- Electrical shelf in a low rack carrier, above a rocking castor beam.
- Datum: floor under the vehicle's centre; x across, y along, z up, in mm.
- Stands on four posts with M8 threads, tops at z = 170, at (±80, 306) and (±80, 402).
- Seven units, 1.6 kg in all, are fixed by M4 screws from above. Their ears lie at y = 354 ± 46 for x = −174, −100, 112, 162 and 211, and at y = 354 ± 28 for x = −74 and 75.
- A circuit board stands on M3 studs, 5 long, at (±55, 309) and (±55, 383).
- Moving cables are tied at the near edge, between x = 145 and 195.
- The beam below, at y = 325 to 345, rises to z = 153.
- Room: y from 287, behind two deck posts at x = ±108, to 424, before the end wall's corners and rib. Under the far edge, at x = 0, a laser scanner reaches up to z = 146.
- Weight matters; dry, with jolts from the floor.
- 50 a year.

The units fix a shelf about 470 long, but the posts stand only 80 from the middle. Each end therefore overhangs by 155 mm. A flat sheet would shake there, so both long edges are bent down 25 mm.

The flanges stand at y = 288 and 420. They hang beside the beam, not above it, and the flat part's underside at z = 170 clears the beam by 17 mm.

The sheet is 3 mm 5052, laser-cut and bent twice with an inside radius of 4. This alloy bends without cracking and keeps the weight down.

The M4 screws go into clinch nuts in 5.4 mm holes, since nobody can hold a nut below once the tray is in. The board's M3 threads are tapped straight into the sheet, which gives six turns. Holes of 4 mm in the near flange take the cable ties.

CAD program (FreeCAD, mm):

```python
"""Tray. x and y are the vehicle's; z = 0 is the sheet's top face, 173 above the floor."""

import FreeCAD as App
import Part
from FreeCAD import Vector

CLEAR = {3: 3.4, 4: 4.5, 5: 5.5, 6: 6.6, 8: 9, 10: 11}
CLINCH = {4: (5.4, 7.9), 5: (6.4, 8.7)}  # self-clinching nuts: hole, body
SIDES = (1, -1)  # right, left
UP = Vector(0, 0, 1)
NEAR = Vector(0, -1, 0)


def corners(x, y, about=(0, 0)):
    return [(about[0] + i * x, about[1] + j * y) for j in SIDES for i in SIDES]


def pair(x, y):
    return [(x, y), (-x, y)]


TRAY_W = 470
TRAY_YS = (288, 420)
TRAY_T = 3
TRAY_FLANGE = 25
TRAY_Y = sum(TRAY_YS) / 2
TRAY_POSTS = [*pair(80, 306), *pair(80, 402)]
TRAY_EARS, FUSE_EARS = [(0, 46), (0, -46)], [(0, 28), (0, -28)]
TRAY_UNITS = {"Computer": (-174, TRAY_EARS), "Safety controller": (112, TRAY_EARS), "Main contactor": (162, TRAY_EARS), "Power block": (211, TRAY_EARS),
              "Control fuse": (-74, FUSE_EARS), "Control block": (-100, TRAY_EARS), "Precharge relay": (75, FUSE_EARS)}
TIE_HOLE, TRAY_TIES = 4, [x + dx for x in (154, 186) for dx in (-6, 6)]
BOARD_AT = (0, 346)
BOARD_SCREWS = corners(55, 37, BOARD_AT)
TRAY_NUTS = [(x, TRAY_Y + y) for x, ears in TRAY_UNITS.values() for _, y in ears]
TRAY_TAPS = {3: BOARD_SCREWS}


def drill(shape, points, d, depth, way=UP):
    """Holes into a face whose normal, way, points out of the metal."""
    return shape.cut([Part.makeCylinder(d / 2, depth, Vector(*p), -way) for p in points])


def rounded_block(near, far, top, r):
    """A block as long as the tray, with its two long top edges rounded."""
    block = Part.makeBox(TRAY_W, far - near, top + TRAY_FLANGE, Vector(-TRAY_W / 2, near, -TRAY_FLANGE))
    edges = [e for e in block.Edges
             if abs(e.CenterOfMass.z - top) < 1e-4 and abs(e.CenterOfMass.x) < 1e-4]
    return block.makeFillet(r, edges)


near, far = TRAY_YS
bend = TRAY_T + 1  # inside radius
outside = rounded_block(near, far, 0, bend + TRAY_T)
inside = rounded_block(near + TRAY_T, far - TRAY_T, -TRAY_T, bend)

part = outside.cut(inside)
part = drill(part, TRAY_POSTS, CLEAR[8], TRAY_T)
part = drill(part, TRAY_NUTS, CLINCH[4][0], TRAY_T)
part = drill(part, [(x, near, 7 - TRAY_FLANGE) for x in TRAY_TIES], TIE_HOLE, TRAY_T, NEAR)
for m, points in TRAY_TAPS.items():
    part = drill(part, points, m, TRAY_T)

result = part
Part.show(result)
```
